Hold a sensor shelf and its amplifier at the end of a sheet-metal arm, beside a moving robot. Measure from the arm's centre plane and its top face, with the robot lying on its foot. In service its joint axes stand upright, and the upright's front face looks up.

- Arm: 40 mm wide outside. Each side has an M3 thread 11.5 mm beyond the upright's back face and 1.7 mm below the arm's top. The joint is also made permanent. The arm's top ends flush with the upright's front face; beyond it only the sides run on, as ears that end 19.5 mm from the back face and rise 3 mm above the top.
- Shelf: a flat sheet on the front face, held by two M3 screws at 33 and 58 mm to the near side, 54 mm up. Its weight acts about 100 mm up.
- Amplifier: 31.5 × 67 × 10 mm, on the same face, from 3 mm below the arm's top. Its two M3 screws lie on the centre plane, 7 and 54 mm up.
- The robot's second link passes 11 mm behind the back face.

The load is under 0.2 kg, but the shelf's light beam must not shift. The amplifier should be protected from knocks. Cleanroom; 150 a year.

The amplifier and the arm both suggest a channel. Bent from 1.52 mm 304 sheet, it is 40 mm wide inside: it slips over the arm, and the 31.5 mm amplifier sits between the flanges. They are 20.5 mm deep, well beyond the amplifier's 10 mm, so they take the knocks along its lower half.

The flanges lap 5.5 mm down past the arm's top, and one screw on each side sets the position before the seam is welded.

The shelf's screws lie up to 58 mm off centre, so the web carries a jib that reaches 76 mm to the near side. The jib is 35.5 mm deep. In service the sheet lies flat, so the load bends it across its 1.52 mm. Above the flanges the web is 35 mm wide, with I = 35 × 1.52³ / 12 = 10.2 mm⁴; even the full 2 N, 62 mm beyond the flanges' ends, makes it sag only 2 × 62³ / (3 × 193,000 × 10.2) = 0.08 mm. The jib's offset adds some twist, which leaves a few tenths at most at the shelf's far end. This sag is steady, so the beam does not shift once it is set. The flanges stop at 38 mm, 2 mm below the jib, so the near bend does not drag it along. All four M3 threads for shelf and amplifier are tapped into the web, so no nuts stand out at the back towards the passing link.

The model, in CadQuery:

```python
"""Sensor upright."""

import cadquery as cq

CLEAR = {2: 2.4, 2.5: 2.9, 3: 3.4, 4: 4.5, 5: 5.5, 6: 6.6, 8: 9}
SHEET_T = 1.52
CORNER = 5
ARM_W = 40
UPRIGHT_TOP = 75.5
UPRIGHT_DEEP = 20.5
UPRIGHT_DROP = 5.5
JIB_REACH, JIB_BOTTOM, RELIEF = 76, 40, 2
EAR_BOLT = (11.5, -1.7)
SHELF_BOLTS = [(-58, 54), (-33, 54)]  # places across the bracket and above the arm's top
AMP_L = 67
AMP_Z = -3
AMP_BOLTS = [(0, AMP_Z + 10), (0, AMP_Z + AMP_L - 10)]


def channel(w, h, t, length):
    """A sheet channel standing on the XY plane, its back on the y axis."""
    return (
        cq.Workplane("XY")
        .box(h, w, length, centered=(False, True, False))
        .edges("|Z and <X")
        .fillet(2 * t)
        .faces(">X or <Z or >Z")
        .shell(-t)
    )


UPRIGHT_W, FLANGE_H = ARM_W + 2 * SHEET_T, JIB_BOTTOM - RELIEF


def upright_web():
    """The web between its bends, with the jib that reaches out to the shelf."""
    flat = UPRIGHT_W / 2 - 2 * SHEET_T
    return [(flat, 0), (flat, FLANGE_H), (flat - 1, FLANGE_H), (flat - 1, UPRIGHT_TOP), (CORNER - JIB_REACH, UPRIGHT_TOP), (-JIB_REACH, UPRIGHT_TOP - CORNER),
            (-JIB_REACH, JIB_BOTTOM + CORNER), (CORNER - JIB_REACH, JIB_BOTTOM), (1 - flat, JIB_BOTTOM), (1 - flat, FLANGE_H), (-flat, FLANGE_H), (-flat, 0)]


def upright_flange():
    """A flange beyond its bend; it laps down over the arm's ear."""
    bend = 2 * SHEET_T
    return [(bend, 0), (bend + 1, 0), (bend + 1, -UPRIGHT_DROP), (UPRIGHT_DEEP, -UPRIGHT_DROP), (UPRIGHT_DEEP, FLANGE_H), (bend, FLANGE_H)]


upright = channel(UPRIGHT_W, UPRIGHT_DEEP, SHEET_T, FLANGE_H)
upright = upright.union(cq.Workplane("YZ").polyline(upright_web()).close().extrude(SHEET_T))
for y in (UPRIGHT_W / 2, -ARM_W / 2):
    upright = upright.union(
        cq.Workplane("XZ", origin=(0, y, 0)).polyline(upright_flange()).close().extrude(SHEET_T)
    )

upright = upright.cut(
    cq.Workplane("XZ").center(*EAR_BOLT).circle(CLEAR[3] / 2).extrude(UPRIGHT_W / 2, both=True)
)
upright = upright.cut(
    cq.Workplane("YZ").pushPoints(SHELF_BOLTS + AMP_BOLTS).circle(3 / 2).extrude(SHEET_T)
)

result = upright
```
